In a pool cleaner, a drive shaft's outer bearing must shift 5.9 mm backward and return, pushed forward by a cam and back by two springs. This carrier runs in a pocket 8.5 mm deep between rails 40.2 apart. From the bearing's axis in its forward position, the pocket closes 12.9 ahead, in a round end of 13.1 radius between the spring seats, and ends 50.3 behind. The bearing, 21 x 5 mm, lies 0.9 to 5.9 above the pocket's floor and rocks by 2.4° as the shaft swings; the shaft's 18 mm collar follows outside it. A knurled 4 mm pin, 39.2 behind, carries the cam's roller 3.5 to 11.5 below the floor, through a slot 10.2 wide. Springs of 5.4 mm bore press from seats 4.65 ahead, 16.5 to each side, with notches 4.8 wide; they are 23 to 29 mm long. Tooth load across the rails reaches 41 N. Pool water, 30,000 a year.

Acetal slides on the body's rails without grease. The carrier is 39.8 mm wide, so 0.2 mm on each side keeps it free in warm water and with moulding tolerances, and 8 mm thick in its 8.5 mm pocket.

The bearing must rock, so it is not pressed in. Tilted by 2.4° it needs 21 × cos 2.4° + 5 × sin 2.4° = 21.19 mm; the seat is 21.2, with 0.5 mm of room along the axis. A lip with an 18.8 mm hole holds the outer ring and lets the collar turn.

Springs this slim would buckle, so each is threaded on a 4.4 mm rod moulded with the slide, which passes through the notch in its seat. A 9 mm boss reaches through the slot and grips the roller's pin in a 3.92 mm hole. The rest is cored to walls of about 2.5 mm with a middle rib.

The part in CadQuery (millimetres):

```python
"""Steering slide, in its forward position.

The origin is the middle of the wheel axle; x points outward and the front is -y.
The bearing's axis lies at y = -75.35, z = 0, and the pocket's floor at x = 98.5.
"""

import cadquery as cq

WALL = 2.5
RIB = 2.0
DRAFT = 0.6
LEAD_IN = 0.8
MODULE = 1.25
PINION_COUNT, PINION_SHIFT = 10, 0.3
IDLER_COUNT = 26
WHEEL_PINION_COUNT = 10
RING_COUNT = 130
DRIVE_Y = -MODULE * (RING_COUNT - WHEEL_PINION_COUNT) / 2
IDLER_YS = [DRIVE_Y + MODULE * IDLER_COUNT * k for k in (2, 1)]
TURBINE_Y = IDLER_YS[0] + MODULE * ((IDLER_COUNT + PINION_COUNT) / 2 + PINION_SHIFT)
OUTER_BEARING = (12, 21, 5)
KEEPER_HOLE_D = 18.8
RAIL_Z, SLIDE_PLAY = 20.1, 0.2  # the slide runs between two rails with this play on each side
SLIDE_X = (98.7, 106.7)
SLIDE_Y = (-57, -31)
SLIDE_Z = RAIL_Z - SLIDE_PLAY
SLIDE_NOSE_R = 12.8
STEER_BEARING_X, ROCK_PLAY = (99.4, 104.4), (0.2, 0.5)  # room across and along, in which the bearing rocks as its shaft swings
MESH_BIAS = 0.35
STEER_Y = DRIVE_Y - MESH_BIAS
SPRING_Z = 16.5
SPRING_ROD_D = 4.4
SPRING_ROD_END = -87.5
CAM_R = 45
ROLLER_D, ROLLER_X, ROLLER_BOSS_D = 8, (87, 95), 9
ROLLER_Y = TURBINE_Y - CAM_R - ROLLER_D / 2
ROLLER_PIN_D = 4
SIDES = (-1, 1)
FAR = 200


def inward(x, y):
    """A workplane at the given x and y that faces the wheel (-x), with its own x along y."""
    return cq.Workplane(cq.Plane(origin=(x, y, 0), xDir=(0, 1, 0), normal=(-1, 0, 0)))


r, seat_d, lip_x = SLIDE_NOSE_R, OUTER_BEARING[1] + ROCK_PLAY[0], STEER_BEARING_X[1] + ROCK_PLAY[1]
thickness = SLIDE_X[1] - SLIDE_X[0]
length, middle_y = SLIDE_Y[1] - SLIDE_Y[0], sum(SLIDE_Y) / 2

# the slide's body and its round nose
block = cq.Sketch().rect(length, 2 * SLIDE_Z).vertices(">X").fillet(2)
body = (
    cq.Workplane("YZ", origin=(SLIDE_X[0], middle_y, 0))
    .placeSketch(block)
    .extrude(thickness, taper=0.5)
)
nose = (
    cq.Workplane("YZ", origin=(SLIDE_X[0], 0, 0))
    .moveTo(STEER_Y, -r)
    .lineTo(SLIDE_Y[0] + WALL, -r)
    .lineTo(SLIDE_Y[0] + WALL, r)
    .lineTo(STEER_Y, r)
    .threePointArc((STEER_Y - r, 0), (STEER_Y, -r))
    .close()
    .extrude(thickness, taper=0.5)
)
body = body.union(nose)

# the pocket, around the bearing's wall, the roller's boss and the rib between them
depth = thickness - WALL
pocket_y = (STEER_Y + 10.5, ROLLER_Y)
opening = cq.Sketch().rect(length - 2 * WALL, 2 * (SLIDE_Z - WALL)).vertices().fillet(1)
pocket = (
    inward(SLIDE_X[1], middle_y)
    .placeSketch(opening)
    .extrude(depth, taper=DRAFT)
    .union(
        inward(SLIDE_X[1], sum(pocket_y) / 2)
        .rect(pocket_y[1] - pocket_y[0], 2 * (r - WALL))
        .extrude(depth, taper=DRAFT)
    )
    .cut(inward(SLIDE_X[1], STEER_Y).circle(r).extrude(depth, taper=-DRAFT))
    .cut(inward(SLIDE_X[1], ROLLER_Y).circle(ROLLER_BOSS_D / 2).extrude(depth, taper=-DRAFT))
    .cut(
        inward(SLIDE_X[1], (STEER_Y + ROLLER_Y) / 2)
        .rect(ROLLER_Y - STEER_Y, RIB)
        .extrude(depth, taper=-DRAFT)
    )
)
body = body.cut(pocket)

boss = (
    inward(SLIDE_X[0], ROLLER_Y)
    .circle(ROLLER_BOSS_D / 2)
    .extrude(SLIDE_X[0] - (ROLLER_X[1] + 0.2), taper=DRAFT)
)
body = body.union(boss)

for side in SIDES:  # each spring is threaded on a rod that runs right through it
    rod = (
        cq.Workplane("XZ", origin=(sum(SLIDE_X) / 2, SLIDE_Y[0] + 1, side * SPRING_Z))
        .circle(SPRING_ROD_D / 2)
        .extrude(SLIDE_Y[0] + 1 - SPRING_ROD_END)
        .faces("<Y")
        .chamfer(LEAD_IN)
    )
    body = body.union(rod)

# the bearing's seat, with a lead-in and a lip
seat = (
    cq.Workplane("XY", origin=(0, STEER_Y, 0))
    .polyline([
        (SLIDE_X[0], 0),
        (SLIDE_X[0], seat_d / 2 + 0.5),
        (SLIDE_X[0] + 0.5, seat_d / 2 + 0.05),
        (lip_x, seat_d / 2),
        (lip_x, KEEPER_HOLE_D / 2),
        (SLIDE_X[1], KEEPER_HOLE_D / 2),
        (SLIDE_X[1], 0),
    ])
    .close()
    .revolve(360, (0, 0, 0), (1, 0, 0))
)
pin_hole = (
    cq.Workplane("YZ", origin=(0, ROLLER_Y, 0))
    .circle((ROLLER_PIN_D - 0.08) / 2)
    .extrude(FAR)
)

result = body.cut(seat).cut(pin_hole)
```
